Each year 200,000 micro servos need this compound gear, the most heavily loaded before the output: on a fixed 0.8 mm pin it is driven at 32:10 by a 10-tooth pinion (module 0.2, shift +0.35) 4.2 mm to one side, and drives a 21-tooth gear (module 0.3, shift −0.35) at 21:8, 4.35 mm to the other. From its lower face the driver spans −0.5 to 0.9 mm, the output gear 1.4 to 3.2, and the cover's pad lies at 3.4; the output's 1.8 mm shaft passes 4.35 mm away at the height of the wheel. Stall puts 7 N on the wheel and 19 N on the pinion, in either direction, greased; keep it light.

With 19 N on eight small teeth, this has to be hardened steel. It is 42CrMo4 moulded from powder in one piece, reamed to 0.82 mm for the pin and taken to 46 HRC.

The wheel is 0.9 mm wide to use the driver's full height up to 0.9. At 6.66 mm over the tips it passes the output shaft with 0.12 mm to spare, which rules out a bigger one.

The pinion is shifted +0.35 to strengthen its roots, which leaves 0.52 mm of steel round the bore. That shift would make the tips narrow, so I top them at 3.15 mm to keep a land. The hub has a radius of 1.6 mm, just beyond those tips, and three windows outside it save mass. A plain collar ends the gear at 3.3 mm, 0.1 short of the cover's pad.

The model, in build123d:

```python
"""Last gear."""

import math
from build123d import *

LEAD_IN = 0.15
WHEEL = (0.2, 32, -0.35)
LAST_PINION = (0.3, 8, 0.35)
LAST_PINION_TIP_D = 3.15  # topped, to leave its teeth a land
PRESSURE_ANGLE = 20
BACKLASH = 0.03
GEAR_BORE_D = 0.82
LAST_WHEEL_W, LAST_GEAR_L = 0.9, 3.3
THRUST_D, THRUST_H = 1.6, 0.1  # a plain collar on each pinion, so that nothing runs on the ends of its teeth
WINDOWS, WINDOW_R, SPOKE_W = 3, 2.3, 0.6  # lighten the steel wheels
LAST_HUB_R = 1.6
UP = (Align.CENTER, Align.CENTER, Align.MIN)


def tip_d(gear):
    module, teeth, shift = gear
    return module * (teeth + 2 + 2 * shift)


def root_d(gear):
    module, teeth, shift = gear
    return module * (teeth - 2.5 + 2 * shift)


def polar(radius, degrees):
    return radius * math.cos(math.radians(degrees)), radius * math.sin(math.radians(degrees))


def teeth_plan(gear, backlash=0, root=None, tip=None):
    """An involute spur gear's outline, with a tooth on +X."""
    module, teeth, shift = gear
    alpha = math.radians(PRESSURE_ANGLE)
    base_r, root_r, tip_r = module * teeth / 2 * math.cos(alpha), (root or root_d(gear)) / 2, (tip or tip_d(gear)) / 2
    on_pitch = (math.pi / 2 + 2 * shift * math.tan(alpha) - backlash / module) / teeth

    def half(radius):
        roll = math.acos(min(base_r / radius, 1))
        return math.degrees(on_pitch + math.tan(alpha) - alpha - math.tan(roll) + roll)

    radii, pitch = [root_r, (root_r + tip_r) / 2, tip_r], 360 / teeth
    with BuildSketch() as plan:
        with BuildLine():
            for k in range(teeth):
                middle = k * pitch
                rising = [polar(r, middle - half(r)) for r in radii]
                falling = [polar(r, middle + half(r)) for r in reversed(radii)]
                ThreePointArc(*rising)
                ThreePointArc(rising[-1], polar(tip_r, middle), falling[0])
                ThreePointArc(*falling)
                ThreePointArc(falling[-1], polar(root_r, middle + pitch / 2), polar(root_r, middle + pitch - half(root_r)))
        make_face()
    return plan.sketch


def funnel(x, z, d, size, way):
    """Cuts a lead-in at the mouth of a round hole that runs up (1) or down (-1) from there."""
    add(Solid.make_cone(d / 2 + size, d / 2 - size, 2 * size, Plane((x, 0, z), z_dir=(0, 0, way))), mode=Mode.SUBTRACT)


wheel = WHEEL
width = LAST_WHEEL_W
pinion = LAST_PINION
length = LAST_GEAR_L
bore = GEAR_BORE_D
hub_r = LAST_HUB_R
tip = LAST_PINION_TIP_D

with BuildPart() as gear:
    extrude(teeth_plan(wheel, BACKLASH).rotate(Axis.Z, 180 + 180 / wheel[1]), amount=width)
    if hub_r:
        middle_r, window_w = (hub_r + WINDOW_R) / 2, WINDOW_R - hub_r
        span = 360 / WINDOWS - math.degrees((window_w + SPOKE_W) / middle_r)
        with BuildSketch():
            with BuildLine(mode=Mode.PRIVATE) as arc:
                CenterArc((0, 0), middle_r, (360 / WINDOWS - span) / 2, span)
            with PolarLocations(0, WINDOWS):
                SlotArc(arc.edge(), window_w)
        extrude(amount=width, mode=Mode.SUBTRACT)
    extrude(teeth_plan(pinion, tip=tip), amount=length - THRUST_H)
    Cylinder(THRUST_D / 2, length, align=UP)
    Hole(bore / 2)
    funnel(0, 0, bore, LEAD_IN, 1)

result = gear.part
```
